This is the female half of a push-together coupling on a car's air-conditioning accumulator, brazed to the end of an aluminium pipe, 19 mm outside and 15.2 mm inside. Measured from its mouth, the male end's O-rings need a smooth 20.7 mm bore down to at least 28 mm, and its garter spring must ride over a crest 25.5 mm across, about 1.5 mm in, and snap down behind it onto a 23.5 mm neck. It meets 25 bar at proof, a 100 N side push, road salt and R-134a with oil, and 50,000 are needed each year.

Expanding the pipe itself from 15.2 to 20.7 mm would stretch it by 36 %, in several stages with annealing. A separate socket turned from 6061-T6 tube avoids that, and lip and sealing bore are cut in one chucking, so they run true.

The wall beside the bore is 1.4 mm: 2.5 × 22.1 / 2.8 = 20 MPa at proof. The mouth narrows from 23 to 20.7 mm over 3 mm, to lead the O-rings in. The lip's front slopes at 35° to a rounded crest, so that the spring climbs it instead of meeting a square edge.

The pipe enters a 19.2 mm seat, 7.5 mm deep, and stops on a 2 mm dam with a 16 mm hole. The dam gives 1.5 mm of shoulder and keeps braze out of the sealing bore, which ends 31.5 mm from the mouth. Overall length is 42 mm.

The part in CadQuery (millimetres):

```python
"""Socket. Its axis is z: the pipe enters at z = 0, and the mouth lies at z = 42."""

import cadquery as cq

PORT_HOLE = 19.2  # brazing gap round the pipes
SOCKET_BORE, SOCKET_D, SOCKET_L, SOCKET_TAIL, SOCKET_CONE, SOCKET_BLEND = 20.7, 23.5, 42, 20.2, 6, 10
LIP_D, LIP_BACK, LIP_MOUTH, LIP_LEAD = 25.8, 2.8, 23, 3
LIP_FACE, LIP_RAMP, LIP_R = 23.6, 1.6, 0.6  # the garter spring rides up the lip's sloped front to a round crest, 25.5 across
SOCKET_SEAT, DAM_BORE, DAM_L = 7.5, 16, 2  # the dam stops the pipe and keeps the braze out of the sealing bore


def round_corners(sketch, corners):
    """Rounds each corner (x, y, radius) of a sketch."""
    for x, y, radius in (c for c in corners if len(c) == 3):
        sketch.reset().vertices(cq.selectors.NearestToPointSelector((x, y, 0))).fillet(radius)
    return sketch.reset()


def revolved(corners):
    """The solid of revolution of an outline of corners (r, z) or (r, z, radius)."""
    points = [c[:2] for c in corners]
    section = round_corners(cq.Sketch().polygon(points + points[:1]), corners)
    return cq.Workplane("XZ").placeSketch(section).revolve(360, (0, 0, 0), (0, 1, 0))


SOCKET_OUTSIDE = [(LIP_FACE / 2, SOCKET_L), (LIP_D / 2, SOCKET_L - LIP_RAMP, LIP_R), (SOCKET_D / 2, SOCKET_L - LIP_BACK, LIP_R),
                  (SOCKET_D / 2, SOCKET_CONE, SOCKET_BLEND), (SOCKET_TAIL / 2, 0)]
SOCKET_INSIDE = [(LIP_MOUTH / 2, SOCKET_L), (SOCKET_BORE / 2, SOCKET_L - LIP_LEAD, SOCKET_BLEND / 2), (SOCKET_BORE / 2, SOCKET_SEAT + DAM_L + 1), (DAM_BORE / 2, SOCKET_SEAT + DAM_L)]

seat = [(DAM_BORE / 2, SOCKET_SEAT), (PORT_HOLE / 2, SOCKET_SEAT), (PORT_HOLE / 2, 0)]

result = revolved(SOCKET_INSIDE + seat + SOCKET_OUTSIDE[::-1])
```
